Five wires leave a servo case through a window in its end wall. This part guards them from the edge, keeps grit out and eases their bend. X = 0 is the outside of the wall, with the inside positive; heights are from the window's centre.

- Wall 0.9 mm thick; window 4.5 x 2.9 mm with R0.5 corners. It is split across its height, so the part is laid in sideways before the case closes.
- Wires 0.8 mm each, in a bundle 2.4 x 1.5 mm, threaded through from inside.
- The case's base lies 2.6 mm below centre outside, its floor 1.7 mm below centre inside.
- A cable tie on the bundle sits from X 1.8 inward; a pull on the lead brings it against this part.
- At most 6 mm may stand outside.
- Handled and bent in use. 100,000 a year.

It has to seal by squeeze and bend with the wires, so it is TPE. It is injection moulded in a two-half tool, with one slide for the bore.

The neck is 4.7 x 3.1 mm, 0.2 mm over the window each way, so the closing case compresses it. A flange of 7.0 x 4.6 mm covers the window outside, and a keeper of 6.2 x 3.9 x 0.8 mm sits behind the wall with 0.1 mm play. The keeper is flush with the neck below and all its extra height is above, because the floor is close. It also gives the cable tie a face to pull against.

Outside, the boot tapers from 5.0 x 3.2 to 3.9 x 2.9 mm and ends 5.2 mm from the wall, so it is softest at the tip. The bore is 2.7 x 1.7 mm there, widens inward for the slide, and flares at the inner end to help threading.

The squeeze seals the window but not the bore, which at the tip is 0.15 mm clear of the bundle at each side and 0.1 mm above and below, with wider gaps beside the round wires. Grit would creep in along them, so the flare is filled over its 0.8 mm depth with a soft, silicone-free sealant of silyl-modified polymer. This is a step of its own at the bench: once the wires are threaded they are spread, the sealant is worked in between them and wiped flush with the keeper, and only then is the cable tie drawn tight, as it closes the wires up. The lead isn't bent at the boot until the sealant has set, which takes up to a day. Silicone itself won't do: its vapour would foul the motor's brushes and the potentiometer in the closed case.

The model, in CadQuery:

```python
"""Cable boot. Along X, with the outside of the end wall at 0."""

import cadquery as cq

EDGE_R = 0.3
DRAFT = 0.5
WALL = 0.9
END_PLAY = 0.1
BOOT_LENGTH = 5.2
BOOT_FLANGE, BOOT_FLANGE_T = (7.0, 4.6, 0.6), 1.2
BOOT_ROOT, BOOT_TIP, BOOT_BORE = (5.0, 3.2, 1.0), (3.9, 2.9, 1.0), (2.7, 1.7, 0.4)
BOOT_NECK = (4.7, 3.1, 0.5)
BOOT_KEEPER, BOOT_KEEPER_T, BOOT_FLARE = (6.2, 3.9, 0.5), 0.8, 15


def rounded_rect(width, height, radius):
    return cq.Sketch().rect(width, height).vertices().fillet(radius).reset()


def boot_bore():
    """The way for the wires: 0.3 wider and 0.2 higher than their bundle at the mouth, drafted inward, and flared where they are threaded in."""
    return (
        cq.Workplane("YZ", origin=(-BOOT_LENGTH, 0, 0))
        .placeSketch(rounded_rect(*BOOT_BORE))
        .extrude(BOOT_LENGTH + WALL + END_PLAY, taper=-DRAFT)
        .faces(">X")
        .extrude(BOOT_KEEPER_T, taper=-BOOT_FLARE)
    )


flange = (
    cq.Workplane("YZ")
    .placeSketch(rounded_rect(*BOOT_FLANGE))
    .extrude(-BOOT_FLANGE_T)
    .faces("<X")
    .edges()
    .fillet(EDGE_R)
)
sleeve = (
    cq.Workplane("YZ", origin=(-BOOT_FLANGE_T, 0, 0))
    .placeSketch(
        rounded_rect(*BOOT_ROOT),
        rounded_rect(*BOOT_TIP).moved(cq.Location((0, 0, BOOT_FLANGE_T - BOOT_LENGTH))),
    )
    .loft()
)
boot = flange.union(sleeve).faces("<X").edges().fillet(EDGE_R)
root = boot.faces("|X").faces(">X[1]").val().innerWires()[0]
boot = boot.newObject(root.Edges()).fillet(EDGE_R)

# The neck lies in the wall, and the keeper behind it
neck = cq.Workplane("YZ").placeSketch(rounded_rect(*BOOT_NECK)).extrude(WALL + END_PLAY)
keeper = (
    cq.Workplane("YZ", origin=(WALL + END_PLAY, 0, (BOOT_KEEPER[1] - BOOT_NECK[1]) / 2))
    .placeSketch(rounded_rect(*BOOT_KEEPER))
    .extrude(BOOT_KEEPER_T)
)

# The bore's flare is filled with sealant once the wires are threaded, before the cable tie is drawn tight
result = boot.union(neck).union(keeper).cut(boot_bore())
```
